Design the rear half of a desk robot's upper arm, which swings on an idler bearing at the shoulder and holds the elbow's servo; 100 a year, under a cloth sleeve, with 3.9 N m peak at the shoulder and 2.6 N m at the elbow. With y from the shoulder axis and z forward from the arm's mid-plane, the shoulder's nose is 25 mm wide, 19.5 mm in radius and ends at z = −22.5, and a 4 × 13 × 5 mm ball bearing sits on its axis from z = −25 to −30; the front half meets this one at z = 10, with 6.6 mm spigots 1.6 mm long round M3 screws at (x 6, y 28.5) and (−6, 55). The servo's case is 40.4 × 20 mm, reaches from its ears at z = 10 back to −16.7, and has its output at y = 100, 10.1 mm from its outer end, where a lead boot 6 mm wide stands 3 mm proud; ear holes lie on 49.5 × 10 mm, and an M4 screw on the output's axis carries the forearm's idler at z = −22.5. The forearm's fork, open from z = −23 to 25 and 21 mm deep from that axis, swings 90° each way round this part's nose. Four flat servo leads run down the part's back, held by 2.5 mm cable ties at y = 38 and 71.5.

Servo and bearing set this shape, and the shell joins them: ABS, printed on its outer face so that the layers run along the arm, with 1.8 mm walls. Only the bearing's cheek lies on the bed; from there the back rises 7.5 mm to the nose, and needs support under it.

A printed bore isn't true enough for a bearing. The seat is milled to 12.92 mm, a 0.08 mm press, and a 2 mm shoulder backs the outer ring.

Play round the servo would show at the fingertips. Four crush ribs, in pairs 34.5 mm apart, grip the case and take the elbow's torque as 2.6 / 0.0345 = 75 N a pair. With 20 mm between them, just the case's width, a print 0.1 mm wide there would have play. So each rib stands 0.15 mm further in, which leaves 19.7 mm, and such a print still squeezes the case by 0.2 mm. Blocks under the ears take the screws. A slot 7 mm wide in the outer block lets the boot down as the servo goes in, and the lead leaves through a window in the rear wall.

The idler's boss is 5.3 mm high, which gives its M4 insert full depth and stops 0.5 mm short of the servo. Side openings let heat out; their gabled tops print without support.

The model, in FreeCAD:

```python
"""Upper arm rear."""

import math
import FreeCAD as App
import Part
from FreeCAD import Vector

UPPER_ARM = 100
M3_INSERT = 4
M4_INSERT = 5
PILOT_29 = 2.3
LEAD_IN = 0.4
PLAY = 0.25  # at each end of the servo's case
INSERT_DEPTH = 7.5
LINK_W, LINK_WALL, LINK_EDGE = 25, 1.8, 2.5
NOSE_R, NOSE_HALF, EAR_Z = 19.5, 22.5, 10  # the nose holds the next servo; the halves part at its ears
FORK_OUT, FORK_FRONT, FORK_REAR, FORK_DEPTH = 30, 25, 23, 21
TAPER_FROM, TAPER_TO, TAPER_BLEND = 24, 48, 20
EAR_BLOCK, EAR_BLOCK_H = 9, 9
EAR_SPREAD = 0.5  # the ear screws stand this far out in their wide holes, which leaves wall beside the lead's slot
BOOT_SLOT, BOOT_SLOT_R, LEAD_WAY = (7, 3.1), 1.2, 4.8  # boot and lead pass through the ear block as the servo goes in
TIP_WINDOW_W, TIP_WINDOW_H = 14, 8.8  # the lead turns back in it
CRUSH_W, CRUSH_H, CRUSH_LEAD, CRUSH_FROM_END = 2.5, 11.5, 1.5, 3.2  # four ribs hold the servo's case against its torque, without play
CRUSH_BITE = 0.15  # each rib stands this far inside the case's side
BEARING_W = 5
BEARING_LIP = 10.5
BEARING_SEAT = 12.92
IDLER_BOSS_D, IDLER_BOSS_H = 10.5, 5.3
CROSS_X, CROSS_FORK, CROSS_NOSE, CROSS_BOSS = 6, 28.5, 45, 9.6  # cross screws, from the fork's and the nose's axis
SPIGOT_D = 6.6
SPIGOT_H = 1.6
SPIGOT_PLAY = 0.35
SIDE_VENT_L, SIDE_VENT_H, SIDE_VENT_AT = 24, 22, (-11, -4)  # lets the servo's heat out
LEAD_WINDOW = (9, 10)
LEAD_WINDOW_AT = (3.5, -20)
TIE_W = 2.5
TIE_T = 1
TIE_SPAN = 8
TIE_NOSE = 28.5
TIE_FORK = 38


class Servo:
    def __init__(self, length, width, hole_x, hole_y, axis):
        self.length = length
        self.width = width
        self.hole_x = hole_x
        self.hole_y = hole_y
        self.axis = axis  # from the nearer end

    @property
    def mid(self):
        return self.axis - self.length / 2

    @property
    def holes(self):
        return [(self.mid + x * self.hole_x / 2, y) for x in (-1, 1) for y in (-self.hole_y / 2, self.hole_y / 2)]


STANDARD = Servo(40.4, 20, 49.5, 10, 10.1)
TAPER = math.degrees(math.atan2(FORK_OUT - NOSE_HALF, TAPER_TO - TAPER_FROM))
EAR_SCREWS = [(x, y + math.copysign(EAR_SPREAD, y)) for x, y in STANDARD.holes]


def profile(points, radii=None):
    """A flat face with these corners, each rounded by its radius."""
    corners = []
    for i, p in enumerate(points):
        r = radii[i] if radii else 0
        if not r:
            corners.append([p])
            continue
        a = (points[i - 1] - p).normalize()
        b = (points[(i + 1) % len(points)] - p).normalize()
        turn = a.getAngle(b) / 2
        reach = r / math.tan(turn)
        middle = p + (a + b).normalize() * (r / math.sin(turn) - r)
        corners.append([p + a * reach, middle, p + b * reach])
    edges = []
    for i, corner in enumerate(corners):
        edges.append(Part.LineSegment(corners[i - 1][-1], corner[0]).toShape())
        if len(corner) == 3:
            edges.append(Part.Arc(*corner).toShape())
    return Part.Face(Part.Wire(edges))


def rounded_rectangle(x, y, z, w, h, r):
    """A level rectangle about a point, with round corners."""
    points = [Vector(x + i * w / 2, y + j * h / 2, z) for i, j in ((-1, -1), (1, -1), (1, 1), (-1, 1))]
    return profile(points, [r] * 4)


def along_link(points, length):
    """Points of a servo whose output lies at that length along a link, its long end toward the link's root."""
    return [(-y, length + x) for x, y in points]


def round_holes(points, d, z0, z1):
    """Drills between two levels."""
    return [Part.makeCylinder(d / 2, abs(z1 - z0), Vector(x, y, min(z0, z1))) for x, y in points]


def bearing_seat(part):
    """The idler bearing's seat in a rear cheek, with its shoulder."""
    part = part.cut(round_holes([(0, 0)], BEARING_LIP, -FORK_OUT, -FORK_REAR))
    part = part.cut(round_holes([(0, 0)], BEARING_SEAT, -FORK_OUT, BEARING_W - FORK_OUT))
    return part.cut(Part.makeCone(BEARING_SEAT / 2 + LEAD_IN, BEARING_SEAT / 2, LEAD_IN, Vector(0, 0, -FORK_OUT)))


def tie_slots(place):
    w, d, h = 1.6 * TIE_T, TIE_W + 0.7, 2 * LINK_WALL + 2
    slots = []
    for side in (-1, 1):
        x = side * (TIE_SPAN + 1.6 * TIE_T) / 2
        slots.append(Part.makeBox(w, d, h, Vector(x - w / 2, -d / 2, -h / 2)).transformed(place.toMatrix()))
    return slots


def nose_tie(length):
    return App.Placement(Vector(0, length - TIE_NOSE, -NOSE_HALF), App.Rotation())


FORK_TIE = App.Placement(Vector(0, TIE_FORK, (TIE_FORK - TAPER_FROM) * math.tan(math.radians(TAPER)) - FORK_OUT),
                         App.Rotation(Vector(1, 0, 0), TAPER))


def nose_outline(root, length, wall=0):
    """A bar from root to the round nose about the servo's output, drawn below the link; the outer one has a round root."""
    z = -2 * FORK_OUT
    w, nose = LINK_W / 2 - wall, NOSE_R - wall
    r = 0 if wall else 2 * LINK_EDGE
    x = w - r
    rise = math.sqrt((nose - r) ** 2 - x ** 2)
    turn = math.atan2(rise, x)

    def corner(side):
        return [Vector(side * w, length + rise, z),
                Vector(side * (x + r * math.cos(turn / 2)), length + rise + r * math.sin(turn / 2), z),
                Vector(side * nose * math.cos(turn), length + nose * math.sin(turn), z)]

    right, left = corner(1), corner(-1)
    foot_right, foot_left = Vector(w, root, z), Vector(-w, root, z)
    edges = [Part.LineSegment(foot_right, right[0]).toShape()]
    if r:
        edges.append(Part.Arc(*right).toShape())
    edges.append(Part.Arc(right[2], Vector(0, length + nose, z), left[2]).toShape())
    if r:
        edges.append(Part.Arc(*left[::-1]).toShape())
    edges.append(Part.LineSegment(left[0], foot_left).toShape())
    if wall:
        edges.append(Part.LineSegment(foot_left, foot_right).toShape())
    else:
        edges.append(Part.Arc(foot_left, Vector(0, root - w, z), foot_right).toShape())
    return Part.Face(Part.Wire(edges))


def link_side(length, wall=0):
    """The link's rear from the side: as deep as the fork at its root, and drawn in to the nose."""
    slip = wall * math.tan(math.radians(TAPER / 2))
    edge = [(-LINK_W, wall - FORK_OUT), (TAPER_FROM - slip, wall - FORK_OUT), (TAPER_TO - slip, wall - NOSE_HALF),
            (length + LINK_W, wall - NOSE_HALF), (length + LINK_W, FORK_OUT), (-LINK_W, FORK_OUT)]
    side = profile([Vector(-LINK_W, y, z) for y, z in edge], [0, TAPER_BLEND, TAPER_BLEND, 0, 0, 0])
    return side.extrude(Vector(2 * LINK_W, 0, 0))


def link_shell(length):
    """The rear half of the hollow link with its fork, up to the parting face."""
    shell = nose_outline(0, length).extrude(Vector(0, 0, 2 * FORK_OUT + EAR_Z))
    shell = shell.common(link_side(length))
    # the rim of the rear skin, without the lines across it
    rim = [e for e in shell.Edges if e.BoundBox.ZMax < -EAR_Z
           and not (isinstance(e.Curve, Part.Line) and e.BoundBox.XLength > 1)]
    shell = shell.makeFillet(LINK_EDGE, rim)
    hollow = nose_outline(FORK_DEPTH + LINK_WALL, length, LINK_WALL).extrude(Vector(0, 0, 4 * FORK_OUT))
    shell = shell.cut(hollow.common(link_side(length, LINK_WALL)))
    return shell.cut(Part.makeBox(2 * LINK_W, 2 * LINK_W, FORK_REAR + FORK_FRONT,
                                  Vector(-LINK_W, FORK_DEPTH - 2 * LINK_W, -FORK_REAR)))


def servo_bed(part, length):
    """Fits a nose out: blocks under the servo's ears, ribs beside its case, the idler's boss and the way out for the lead."""
    near, far = length + STANDARD.axis + PLAY, length + STANDARD.axis - STANDARD.length - PLAY
    near_block = [(near, EAR_Z), (near, EAR_Z - EAR_BLOCK_H), (near + EAR_BLOCK, EAR_Z - EAR_BLOCK_H - EAR_BLOCK), (near + EAR_BLOCK, EAR_Z)]
    far_block = [(far, EAR_Z), (far - EAR_BLOCK, EAR_Z), (far - EAR_BLOCK, EAR_Z - EAR_BLOCK_H), (far - LINK_WALL, EAR_Z - EAR_BLOCK_H - EAR_BLOCK),
                 (far - LINK_WALL, LINK_WALL / 2 - NOSE_HALF), (far, LINK_WALL / 2 - NOSE_HALF)]
    inside = nose_outline(far - EAR_BLOCK, length, LINK_WALL / 2).extrude(Vector(0, 0, 4 * FORK_OUT))
    for points in (near_block, far_block):
        block = profile([Vector(-LINK_W, y, z) for y, z in points]).extrude(Vector(2 * LINK_W, 0, 0))
        part = part.fuse(block.common(inside))
    part = part.removeSplitter()

    crest, wall = STANDARD.width / 2 - CRUSH_BITE, LINK_W / 2 - LINK_WALL
    for y in (near - CRUSH_FROM_END, far + CRUSH_FROM_END):
        for side in (-1, 1):
            points = [(wall, EAR_Z), (crest, EAR_Z - CRUSH_LEAD), (crest, EAR_Z + CRUSH_LEAD - CRUSH_H), (wall, EAR_Z - CRUSH_H)]
            rib = profile([Vector(side * x, y - CRUSH_W / 2, z) for x, z in points])
            part = part.fuse(rib.extrude(Vector(0, CRUSH_W, 0)))
    part = part.fuse(Part.makeCylinder(IDLER_BOSS_D / 2, IDLER_BOSS_H, Vector(0, length, -NOSE_HALF)))
    part = part.removeSplitter()
    part = part.cut(round_holes([(0, length)], M4_INSERT, -NOSE_HALF, IDLER_BOSS_H - NOSE_HALF))
    part = part.cut(round_holes(along_link(EAR_SCREWS, length), PILOT_29, EAR_Z + 1 - EAR_BLOCK_H, EAR_Z))

    # the boot passes here as the servo goes in, with the lead hanging from its end
    down = Vector(0, 0, -EAR_BLOCK_H - EAR_BLOCK)
    boot = rounded_rectangle(0, near, EAR_Z, BOOT_SLOT[0], 2 * BOOT_SLOT[1], BOOT_SLOT_R)
    part = part.cut(boot.extrude(down))
    lead = rounded_rectangle(0, near, EAR_Z, LEAD_WAY, 2 * (length + NOSE_R - LINK_WALL - near), BOOT_SLOT_R / 2)
    part = part.cut(lead.extrude(down))

    # gabled, to print without support
    half, floor = TIP_WINDOW_W / 2, LINK_EDGE - NOSE_HALF
    points = [(-half, floor), (half, floor), (half, floor + TIP_WINDOW_H), (0, floor + TIP_WINDOW_H + half), (-half, floor + TIP_WINDOW_H)]
    tip = profile([Vector(x, near, z) for x, z in points])
    part = part.cut(tip.extrude(Vector(0, NOSE_R, 0)))

    window = rounded_rectangle(LEAD_WINDOW_AT[0], length + LEAD_WINDOW_AT[1], -NOSE_HALF, LEAD_WINDOW[0], LEAD_WINDOW[1], 2)
    part = part.cut(window.extrude(Vector(0, 0, LINK_WALL)))
    part = part.cut(tie_slots(nose_tie(length)))

    # gabled, to print without support
    half, foot, eaves = SIDE_VENT_L / 2, -SIDE_VENT_H / 2, (SIDE_VENT_H - SIDE_VENT_L) / 2
    points = [(-half, foot), (half, foot), (half, eaves), (0, -foot), (-half, eaves)]
    vent = profile([Vector(-LINK_W, length + SIDE_VENT_AT[0] + y, SIDE_VENT_AT[1] + z) for y, z in points], [2] * 5)
    return part.cut(vent.extrude(Vector(2 * LINK_W, 0, 0)))


def cross_screws(length):
    return [(CROSS_X, CROSS_FORK), (-CROSS_X, length - CROSS_NOSE)]


def cross_bosses(part, length):
    """Bosses from the parting face to the skin."""
    skin = link_side(length, LINK_WALL / 2)
    for boss in round_holes(cross_screws(length), CROSS_BOSS, EAR_Z - 2 * FORK_OUT, EAR_Z):
        part = part.fuse(boss.common(skin))
    return part.removeSplitter()


length = UPPER_ARM

half = link_shell(length)
half = cross_bosses(half, length)
half = half.cut(round_holes(cross_screws(length), SPIGOT_D + SPIGOT_PLAY, EAR_Z - SPIGOT_H, EAR_Z))
half = half.cut(round_holes(cross_screws(length), M3_INSERT, EAR_Z - SPIGOT_H - INSERT_DEPTH, EAR_Z))
half = servo_bed(half, length)
half = bearing_seat(half)
half = half.cut(tie_slots(FORK_TIE))

result = half.removeSplitter()
Part.show(result)
```
